An underwater vehicle carries a float at each upper corner. This shell holds and protects the buoyancy foam of one float.

Datum: x = 0 is the side plate's inner face, x inboard; y = 0 is the deck's end edge, y toward the vehicle's middle; z = 0 is the deck's flat top.
- Hold at least 0.45 litres of rigid foam, put in from below. It lifts with about 4 N.
- Fix to the side plate, 10 mm thick, through its 4.5 mm holes at y = 27 and 100, z = 20.
- Room: x up to 81 (housing bracket) and y up to 121 (thruster).
- Stay inside the plate's clipped corner, which runs from y = -4, z = 43 to y = 34, z = 82.
- Flood and drain freely; stand sun, pool water and bumps against walls.
- 50 a year.

The foam does the lifting, so the shell can be thin. At 50 a year no mould pays, and ASA printed from filament stands sunlight.

The shell is 80 x 120 x 72 mm and open below, where the deck closes it. Its cavity holds about 0.54 litres. A 38 mm bevel at 45 degrees follows the plate's clipped corner. With the flat roof on the print bed, that bevel needs no support.

Most walls are 2 mm. The wall against the side plate is 6 mm, because it takes two M4 threaded inserts, 6 mm long, in 5 mm holes. That makes the shell handed. Outer edges above the deck have 1 mm chamfers.

Three chevron slots and a 2.5 mm hole go right through the bevel, so the gap round the foam floods. They can't drain it: the lowest slot opens 41 mm above the deck, and water below that would only seep out at the joint with the deck. So each 2 mm end wall has a notch in the middle of its lower edge, 6 mm wide and 3 mm high, where the water runs out.

The part in FreeCAD (millimetres):

```python
"""Starboard fairing, for the starboard bow and the port stern.

x = 0 and y = 0 are the middle of its footprint; the brief's datum lies at x = -40, y = -60, and its axes point the same way.
"""

import math
import FreeCAD as App
import Part
from FreeCAD import Vector

FAIRING_W, FAIRING_L, FAIRING_H, BEVEL = 80, 120, 72, 38
FAIRING_WALL, FAIRING_BACK, FOAM_PLAY = 2, 6, 0.5
FAIRING_SCREWS, FAIRING_SCREW_Z = (-33, 40), 20
CHEVRONS, CHEVRON_SLOPE, CHEVRON_W, VENT_AT = ((20, 17), (31, 24), (42, 24)), 0.62, 3.4, 8  # down the bevel, half width
DRAIN_W, DRAIN_H = 6, 3  # notch in the lower edge of each end wall
FOAM_W = FAIRING_W - FAIRING_WALL - FAIRING_BACK - 2 * FOAM_PLAY


def prism(points, direction):
    return Part.Face(Part.makePolygon(points + points[:1])).extrude(direction)


def float_profile(inset):
    """The float's side view as y and z, the bevel toward -y."""
    y, z, slant = FAIRING_L / 2 - inset, FAIRING_H - inset, BEVEL - inset * (2 - math.sqrt(2))
    return [(-y, 0), (y, 0), (y, z), (slant - y, z), (-y, z - slant)]


side = -1

shell = prism([Vector(-FAIRING_W / 2, y, z) for y, z in float_profile(0)], Vector(FAIRING_W, 0, 0))
shell = shell.makeChamfer(1, [e for e in shell.Edges if e.CenterOfMass.z > 0.1])

cavity_w = FOAM_W + 2 * FOAM_PLAY
cavity_x = side * (FAIRING_WALL - FAIRING_BACK) / 2 - cavity_w / 2
shell = shell.cut(prism([Vector(cavity_x, y, z) for y, z in float_profile(FAIRING_WALL)], Vector(cavity_w, 0, 0)))

bevel = App.Placement(Vector(0, BEVEL - FAIRING_L / 2, FAIRING_H), App.Rotation(Vector(1, 0, 0), 45))
depth = FAIRING_WALL + 0.5
openings = []
for down, half in CHEVRONS:
    vee = [(-half, CHEVRON_SLOPE * half - down), (0, -down), (half, CHEVRON_SLOPE * half - down)]
    points = [Vector(x, y - CHEVRON_W / 2, 0) for x, y in vee] + [Vector(x, y + CHEVRON_W / 2, 0) for x, y in reversed(vee)]
    openings.append(prism(points, Vector(0, 0, -depth)))
openings.append(Part.makeCylinder(1.25, depth, Vector(0, -VENT_AT, -depth)))
for opening in openings:
    shell = shell.cut(opening.transformed(bevel.toMatrix()))

for y in FAIRING_SCREWS:
    shell = shell.cut(Part.makeCylinder(5 / 2, FAIRING_BACK, Vector(side * FAIRING_W / 2, y, FAIRING_SCREW_Z), Vector(-side, 0, 0)))
shell = shell.cut(Part.makeBox(DRAIN_W, FAIRING_L, DRAIN_H, Vector(-DRAIN_W / 2, -FAIRING_L / 2, 0)))  # cuts both end walls

result = shell.removeSplitter()
Part.show(result)
```
